This cover closes the left shoulder and waist of an indoor patrol robot, and must take a 100 N shove. Measured from the floor under the neck, the torso's half width is 279 mm at 280 high, 233 at 830 and 163 at 1,100; the cover meets a collar at 1,146 high, a back hatch whose edge is 99.5 from the centre plane, a chest cover whose edge is 30 ahead of the neck, and a deck at 797, while its lower rear edge follows a side shell from 70 ahead at 285 high, through 23 ahead at 550, to 95 behind at deck height. A separate trim cover, bracketed at its foot to a base plate 155 high, lies on its outer face and hides most of its front edge, a front shell laps up to 15 behind that edge from 285 to about 560 high, brackets reach its inside at 749 and 1,020 high, and three are needed a year.

The surface curves both ways and only three are made a year, so I vacuum form it from 4 mm ABS sheet, which thins to about 3 mm as it is drawn, on a soft tool, trim it on the router and paint it white. I draw it into a cavity. The outer face is then the accurate one, and that is where the trim cover has to be glued down.

The main field runs from the collar line at 1,146 mm down to 798, which leaves 1 mm over the deck. At the back it stops 100.5 mm from the centre plane, for a 1 mm seam at the hatch. Below the deck line a tongue carries on down between the side shell and the trim cover, and narrows to 34 mm at 285 high. That keeps the white surface unbroken down the hip.

There are no screw holes. The brackets are bonded inside, so a shove on the main field passes into the frame at two heights and nothing shows outside. The tongue ends 464 mm below the lower bracket, so a shove there presses its front edge onto the front shell, 0.15 mm behind it, while the trim cover glued over that edge ties it down to that cover's own foot bracket.

CAD program (build123d, mm):

```python
"""Torso side left."""

import math
from functools import cache
from itertools import accumulate, pairwise
from build123d import *

WALL = 3  # ABS, after forming
SEAM = 1
FAR = 1600  # longer than any piece
DECK_Z = 797
TORSO = [(60, 286, -180, 25, 200, 6, 3.5, 0), (280, 279, -174, 25, 200, 5.9, 3.5, 0), (490, 266, -166, 25, 198, 5.2, 3.5, 0), (670, 253, -161, 25, 195, 3.7, 3.5, 0),
         (830, 233, -153, 25, 190, 2.9, 3.5, 0), (1000, 194, -132, 25, 168, 2.7, 3.3, 0), (1100, 163, -115, 20, 142, 2.8, 3.1, 0), (1177, 135, -103, 15, 118, 3, 3, 0)]
COLLAR_Z = 1146
CHEST_Y = -30
BACK_X = 100  # half width of the torso's back hatch
HIP_EDGE = [(-70, 285), (-51, 420), (-23, 550), (8, 660), (31, 730), (41, 761), (53, 780), (70, 792), (95, DECK_Z + SEAM)]  # where the torso meets the side shell: y, z
HIP_FRONT = [(CHEST_Y + SEAM / 2, 880), (-58, 835), (-82, 640), (-104, 400), (-104, 285)]  # front edge, mostly under the trim cover: y, z


def prism(sketch, plane, start, end):
    """A sketch laid on a plane and drawn out from start to end along the plane's normal."""
    with BuildPart() as part:
        extrude(plane.offset(start) * sketch, end - start, dir=plane.z_dir)
    return part.part


def traced(*runs):
    """A face bounded by runs of points: three or more give a spline, and straight lines join the runs."""
    with BuildSketch() as sketch:
        with BuildLine():
            for run, following in zip(runs, runs[1:] + runs[:1]):
                if len(run) > 1:
                    (Spline if len(run) > 2 else Line)(*run)
                Line(run[-1], following[0])
        make_face()
    return sketch.sketch


def row_point(row, angle):
    z, half, front, mid, back, full_front, full_back, narrowing = row
    cos, sin = math.cos(angle), math.sin(angle)
    depth, power = (back - mid, full_back) if sin > 0 else (mid - front, full_front)
    reach = (abs(cos) ** power + abs(sin) ** power) ** (-1 / power)
    return Vector(half * reach * cos * (1 - narrowing * max(reach * sin, 0) ** 2), mid + depth * reach * sin, z)


def skinned(rings, inset):
    """A smooth solid through rings of points, with its surface moved inward by inset."""
    grid = []
    if len(rings) > 2:
        knots = [0, *accumulate(sum((b - a).length for a, b in zip(*pair)) / len(pair[0]) for pair in pairwise(rings))]
        columns = [Edge.make_spline(list(column), parameters=knots).geom_adaptor() for column in zip(*rings)]
        stations = [a + (b - a) * k / 3 for a, b in pairwise(knots) for k in range(3)] + knots[-1:]
        rings = [[Vector(column.Value(station)) for column in columns] for station in stations]
    for before, ring, after in zip(rings[:1] + rings, rings, rings[1:] + rings[-1:]):
        moved = [point - (ring[(k + 1) % len(ring)] - ring[k - 1]).cross(after[k] - before[k]).normalized() * inset for k, point in enumerate(ring)]
        if ring is before or ring is after:
            end = Plane(moved[0], z_dir=(ring[5] - ring[0]).cross(ring[15] - ring[0]))
            moved = [point.project_to_plane(end) for point in moved]
        grid.append(moved + moved[:1])
    skin = Face.make_surface_from_array_of_points(grid, tol=0.02, min_deg=3, max_deg=3)
    return Solid(Shell([skin, *(Face(Wire([rim])) for rim in skin.edges() if (rim @ 0 - rim @ 1).length < 0.1)]))


def lofted(rows, inset, count=72, seam=90):
    """An upright body through rows."""
    return skinned([[row_point(row, math.radians(seam) + math.tau * k / count) for k in range(count)] for row in rows], inset)


@cache
def torso(inset):
    return lofted(TORSO, inset)


def shell_of(body, keep, inset=0, wall=WALL):
    """The part of a body's skin that lies inside keep."""
    with BuildPart() as part:
        add(body(inset))
        add(keep, mode=Mode.INTERSECT)
        add(body(inset + wall), mode=Mode.SUBTRACT)
    return part.part


def torso_side_outline():
    return traced(HIP_EDGE, [(250, DECK_Z + SEAM), (250, COLLAR_Z)], [(HIP_FRONT[0][0], COLLAR_Z)], *([corner] for corner in HIP_FRONT))


@cache
def make_torso_side_left():
    return shell_of(torso, prism(torso_side_outline(), Plane.YZ, BACK_X + SEAM / 2, FAR))


result = make_torso_side_left()
```
